The forearm of an underwater arm is a dry tube that houses the wrist's gearmotor. Datum: the inner closure's shoulder, z outward.

- Closures at z 0 and z 167: both have a 20 mm spigot with thread M54 × 1.5 and an O-ring for a 50 H8 bore; shoulders 60 across.
- Gearmotor: 42 across, 92 long, front face at z 136. Pilot 22 across and 3 high, four M4 threads on a 35 circle.
- Two cable connectors on opposite sides: M12 × 1.5, stud 10 long, 19 hexagon, O-ring on a flat seat. Their wires run to the motor and mustn't be twisted when the forearm is screwed together.
- Sea pressure 3 MPa, salt water.
- Bending near z 0: 110 N m when the elbow stalls.
- Ten a year.

Motor and connectors have to turn together during assembly, so both sit in this one piece and their wires never twist. It is turned from 6061, bored from each end up to a web, and anodised.

The web is 5 mm thick, from z 136 to 141, with an eye for the pilot and four clearance holes for the M4 screws. Behind it the bore is 43 for the motor, which leaves an 8.5 mm wall. Both ends have the M54 thread, a relief and the 50 mm sealing bore.

The connectors go at z 32, just behind the motor's tail at z 44. Their seats are flats milled 27.5 from the axis, with 6 mm of thread below.

The thread relief, 54.4 in a 60 tube, is the weakest ring. Its section modulus is 6,900 mm³, so 110 N m gives 16 MPa.

The model, in build123d:

```python
"""Forearm tube. Here z runs outward from the elbow's axis; the brief's datum, the inner closure's shoulder, is at z = 56."""

from collections import namedtuple
from math import acos, cos, radians, sin, tan
from build123d import *

FORE_D, FORE_THREAD, FORE_BORE, FORE_FLAT, MOTOR_BORE = 60, 54, 50, 27.5, 43
FORE_TUBE = (56, 223)
FORE_WEB = (192, 197)
FORE_PORT_Z = 88
GRIP_WEB = (397, 402)
GEARMOTOR_PILOT = 22
GEARMOTOR_CIRCLE = 35
COARSE = {3: 0.5, 4: 0.7, 5: 0.8, 6: 1, 8: 1.25, 10: 1.5}
CLEAR = {3: 3.4, 4: 4.5, 5: 5.5, 6: 6.6, 8: 9, 10: 11}
PORT = (12, 1.5)
Y = Vector(0, 1, 0)
Z = Vector(0, 0, 1)
Bore = namedtuple("Bore", "at along d depth through pitch seat sink reamed", defaults=(False, 0, None, 0, False))


def clear(at, along, m, depth, **more):
    """Clearance hole right through, for a screw of size m."""
    return Bore(Vector(at), along, CLEAR[m], depth, True, **more)


def tapped(at, along, m, depth, through=False, pitch=None):
    return Bore(Vector(at), along, m, depth, through, pitch or COARSE[m])


def sink(holes):
    """Cuts a table of holes. A blind thread's core hole runs three pitches deeper."""
    tools = []
    for h in holes:
        mouth = Plane(h.at, z_dir=h.along)
        tools.append(Solid.make_cylinder(h.d / 2, h.depth, mouth))
        if h.pitch and not h.through:
            tools.append(Solid.make_cylinder((h.d - h.pitch) / 2, h.depth + 3 * h.pitch, mouth))
        if h.seat:
            tools.append(Solid.make_cylinder(h.seat[0] / 2, h.seat[1], mouth))
        if h.sink:
            tools.append(Solid.make_cone(h.sink / 2 + 1, h.d / 2, (h.sink - h.d) / 2 + 1, mouth.offset(-1)))
    add(tools, mode=Mode.SUBTRACT)


def polar(r, angle, z=0):
    return Vector(r * cos(radians(angle)), r * sin(radians(angle)), z)


def circle(d, count, z, first=0):
    return [polar(d / 2, first + 360 * k / count, z) for k in range(count)]


def outline(points):
    """A face from its corners; a third number rounds that corner."""
    corners, ends, edges = [Vector(p[0], p[1]) for p in points], [], []
    for k, p in enumerate(points):
        here = corners[k]
        back, on = (corners[k - 1] - here).normalized(), (corners[(k + 1) % len(points)] - here).normalized()
        if len(p) > 2:
            half = acos(back.dot(on)) / 2
            run, crown = p[2] / tan(half), p[2] / sin(half) - p[2]
            ends.append((here + back * run, here + on * run, here + (back + on).normalized() * crown))
        else:
            ends.append((here, here, None))
    for k, (start, end, crown) in enumerate(ends):
        edges.append(Edge.make_line(ends[k - 1][1], start))
        if crown is not None:
            edges.append(Edge.make_three_point_arc(start, crown, end))
    face = Face(Wire(edges))
    return face if face.normal_at().Z > 0 else -face


def turn(profile):
    """Revolves a half section of (radius, z) about z."""
    revolve(Plane.XZ * outline(profile), Axis.Z)


def flat(way, distance, z, length):
    """A flat milled across a round piece."""
    add(Solid.make_box(100, length, 20, Plane(way * distance + Z * z, x_dir=Z.cross(way), z_dir=way).shift_origin(way * distance + Z * (z - length / 2) - Z.cross(way) * 50)), mode=Mode.SUBTRACT)


def socket(z, way, thread, bore):
    """Female half, from its mouth: thread, relief, and the lead-in of the H8 sealing bore."""
    r = thread / 2
    return [(a, z + way * b) for a, b in [(r, 0), (r, 9), (r + 0.2, 9), (r + 0.2, 12), (bore / 2 + 0.6, 12), (bore / 2, 13.6)]]


FORE_PORTS = [tapped((0, s * FORE_FLAT, FORE_PORT_Z), Y * -s, PORT[0], 8, True, PORT[1]) for s in (-1, 1)]
FORE_WEB_HOLES, GRIP_WEB_HOLES = ([clear(p, -Z, 4, web[1] - web[0]) for p in circle(GEARMOTOR_CIRCLE, 4, web[1], 45)] for web in (FORE_WEB, GRIP_WEB))


def fore_tube(ends, web):
    """A tube with a screwed closure at each end and a web that carries a gearmotor."""
    r, eye = FORE_BORE / 2, GEARMOTOR_PILOT / 2 + 0.02
    return ([(FORE_D / 2, ends[0]), (FORE_D / 2, ends[1])] + socket(ends[1], -1, FORE_THREAD, FORE_BORE)
            + [(r, web[1]), (eye, web[1]), (eye, web[0]), (MOTOR_BORE / 2, web[0]), (MOTOR_BORE / 2, ends[0] + 22), (MOTOR_BORE / 2 + 1, ends[0] + 21), (r, ends[0] + 21)]
            + socket(ends[0], 1, FORE_THREAD, FORE_BORE)[::-1])


FOREARM_TUBE = fore_tube(FORE_TUBE, FORE_WEB)
profile = FOREARM_TUBE
ports = FORE_PORTS
holes = FORE_WEB_HOLES

with BuildPart() as part:
    turn(profile)
    for port in ports:
        flat(-port.along, FORE_FLAT, port.at.Z, 23)
    sink(ports + holes)

result = part.part
```
